Each side of a vehicle has a swinging arm that carries a drive wheel at one end and a caster at the other. Design the arm. Datum: on the ground under the wheel axle; y to the rear, z up, x outward from the vehicle's middle.

- Pivot sleeve: 28 mm outside, at y = 185, z = 88; swing −3.5° to +2.5°, where plus lowers the wheel.
- Motor, 80 mm square, against the inner face at x = 196. Gearbox on the outer face, with a 76 mm centring boss. Both at y = 0, z = 82.5, with four M6 on a 90 mm circle at 45°.
- Stop pin, held by an M8 screw, at y = −115, z = 70.
- Caster pad, 76 mm square, z = 100 to 106, centred at x = 195, y = 290. The caster's wheel is 75 mm in diameter and trails 22 mm.
- Spring seat on the outer face, y = 93 to 137, top at z = 88.
- Loads: 700 N at the wheel, 880 N at the caster.
- Keep above the floor at z = 32, open for y = ±90, and above a plate at y = 215 to 220, top z = 58.
- 200 a year.

All the interfaces lie in or beside one plane, so a single 8 mm S235 plate does the job. It is laser cut, and its screw holes are drilled in a jig. Sleeve, pad and spring seat are welded on, and the plate is powder coated except in the 76.3 mm bore that centres the gearbox and on the faces where motor, gearbox, stop pin and caster are clamped: powder creeps under load, and their screws would work loose.

The plate is 94 mm high round the motor and tapers toward the stop pin. Its lower edge climbs behind the pivot, which clears the fixed plate below and the caster's swing. The tail sits on top of the pad, with a step against the pad's front edge.

The tail is most stressed at that step, where it is about 31 mm high. With the caster trailing backward, the load acts 60 mm behind it: 880 × 60 = 53 Nm, or 40 MPa in bending. Trailing sideways, the caster also twists the plate, with a shear of about the same size. S235 has ample room for both.

The part in build123d (millimetres):

```python
"""Rocker. A bogie: the drive wheel at one end and a rear caster at the other share the tail's load, and a light spring adds to the wheel's. It is cut back well clear of the caster's swing. y and z are the brief's; x starts at the plate's inner face, 196 from the vehicle's middle."""

import math
from dataclasses import dataclass
from build123d import *

WHEEL_D = 165
PLAY = 0.3
SHELF_Z = 100
SHELF_T = 6
CASTER_AT = (195, 290)
CASTER_PAD = 76
ROCKER_T = 8
PIVOT_Y = 185
PIVOT_Z = 88
SPRING_AT = (226, 115)
STOP_PIN_AT = (-115, 70)
MOTOR_SQUARE = 80
MOTOR_CIRCLE = 90
AXLE_Z = WHEEL_D / 2
SHELF_TOP = SHELF_Z + SHELF_T
ACROSS = Plane.YZ  # sketches in (y, z), thick along +x
PITCH = {2.5: 0.45, 3: 0.5, 4: 0.7, 5: 0.8, 6: 1, 8: 1.25, 10: 1.5}
CLEAR = {2.5: 2.9, 3: 3.4, 4: 4.5, 5: 5.5, 6: 6.6, 8: 9, 10: 11}
HEAD = {2.5: 4.5, 3: 5.5, 4: 7, 5: 8.5, 6: 10, 8: 13, 10: 16}


def polar(r, angle, z=0.0):
    return Vector(r * math.cos(math.radians(angle)), r * math.sin(math.radians(angle)), z)


def circle_of(d, count, z, start=0.0):
    """Points evenly spaced on a pitch circle."""
    return [polar(d / 2, start + 360 * k / count, z) for k in range(count)]


def contour(points):
    """The corners of a closed outline, as (u, v, middle of the arc that leads there or None).
    A third number breaks that corner: positive a chamfer, negative a radius."""
    out = []
    for k, (u, v, *size) in enumerate(points):
        if not size or not size[0]:
            out.append((u, v, None))
            continue
        here = Vector(u, v)
        a, b = ((Vector(*points[n % len(points)][:2]) - here).normalized() for n in (k - 1, k + 1))
        half = math.radians(a.get_angle(b)) / 2
        leg = size[0] if size[0] > 0 else -size[0] / math.tan(half)
        middle = here + (a + b).normalized() * (-size[0] * (1 / math.sin(half) - 1))
        start, end = here + a * leg, here + b * leg
        out += [(start.X, start.Y, None), (end.X, end.Y, (middle.X, middle.Y) if size[0] < 0 else None)]
    return out


def outline(points, plane=Plane.XY):
    """A sketch of one closed outline."""
    corners = contour(points)
    with BuildSketch(plane) as sketch:
        with BuildLine():
            for (u0, v0, _), (u, v, middle) in zip(corners[-1:] + corners, corners):
                if middle:
                    ThreePointArc((u0, v0), middle, (u, v))
                elif math.hypot(u - u0, v - v0) > 1e-6:
                    Line((u0, v0), (u, v))
        make_face()
    return sketch.sketch


def slab(points, plane, t, mode=Mode.ADD):
    """Extrudes an outline along its plane's normal."""
    extrude(outline(points, plane), amount=t, dir=plane.z_dir, mode=mode)


def pierce(centres, d, plane, t):
    """Round holes, cut through a sheet."""
    add([Solid.make_cylinder(d / 2, t + 2, Plane(plane.from_local_coords((*c, -1)), z_dir=plane.z_dir)) for c in centres], mode=Mode.SUBTRACT)


@dataclass(frozen=True)
class Drilling:
    """A hole from a point on a face. depth is at the full diameter; a blind one ends in the drill's point."""

    at: Vector
    along: Vector
    d: float
    depth: float
    tap: float = 0
    thread: float = 0
    fine: float = 0  # pitch, where it isn't the coarse one
    sink: float = 0
    spot: tuple = ()  # counterbore: diameter, depth
    ream: bool = False
    blind: bool = False

    pitch = property(lambda h: h.fine or PITCH[h.tap])

    def moved(self, plane):
        return Drilling(**{**vars(self), "at": plane.from_local_coords(self.at), "along": plane.from_local_coords(self.along) - plane.origin})


def plain(at, along, d, depth, **more):
    return Drilling(Vector(at), Vector(along).normalized(), d, depth, **more)


def clear(at, along, m, depth, sunk=None, spot=0):
    """A clearance hole, countersunk with the head so far under the face, or counterbored so deep."""
    return plain(at, along, CLEAR[m], depth, sink=0 if sunk is None else 2.24 * m + 2 * sunk, spot=(math.ceil(HEAD[m] + 0.4), spot) if spot else ())


def drill(holes):
    """Cuts holes from the piece in work. Threads are plain, at their major diameter."""
    cutters = []
    for h in holes:
        side = [(h.d, -0.6)]
        if h.tap:
            side = [(h.tap, -0.6), (h.tap, h.thread), (h.d, h.thread)] if h.blind else [(h.tap, -0.6)]
        elif h.sink:
            side = [(h.sink, -0.6), (h.sink, 0), (h.d, (h.sink - h.d) / 2)]
        elif h.spot:
            side = [(h.spot[0], -0.6), h.spot, (h.d, h.spot[1])]
        end = [(h.d, h.depth), (0, h.depth + 0.3 * h.d)] if h.blind else [(side[-1][0], h.depth + 0.1), (0, h.depth + 0.1)]
        section = Face(Wire.make_polygon([(d / 2, 0, z) for d, z in [(0, -0.6), *side, *end]]))
        cutters.append(Solid.revolve(section, 360, Axis.Z).moved(Plane(h.at, z_dir=h.along).location))
    if cutters:
        add(cutters, mode=Mode.SUBTRACT)


GEARBOX_BOSS = 76
SLEEVE_D = 28


def rocker_holes():
    motor = [clear((0, p.X, AXLE_Z + p.Y), (1, 0, 0), 6, ROCKER_T) for p in circle_of(MOTOR_CIRCLE, 4, 0, 45)]
    return [*motor, clear((0, *STOP_PIN_AT), (1, 0, 0), 8, ROCKER_T)]


(y, z), near, far, half = STOP_PIN_AT, CASTER_AT[1] - CASTER_PAD / 2, CASTER_AT[1] + CASTER_PAD / 2 - 5, MOTOR_SQUARE / 2 + 7
with BuildPart() as rocker:
    slab([(y - 16, z - 14, -10), (-half, AXLE_Z - half, -30), (half, AXLE_Z - half, -30), (PIVOT_Y, PIVOT_Z - 24, -60), (near, SHELF_Z - 6, -3), (near, SHELF_TOP), (far, SHELF_TOP), (far, SHELF_TOP + 12, -5),
          (near, SHELF_TOP + 32, -40), (SPRING_AT[1], AXLE_Z + half), (-half, AXLE_Z + half, -30), (y - 16, z + 16, -10)], ACROSS, ROCKER_T)
    pierce([(0, AXLE_Z)], GEARBOX_BOSS + PLAY, ACROSS, ROCKER_T)
    pierce([(PIVOT_Y, PIVOT_Z)], SLEEVE_D + PLAY, ACROSS, ROCKER_T)
    drill(rocker_holes())

result = rocker.part
```
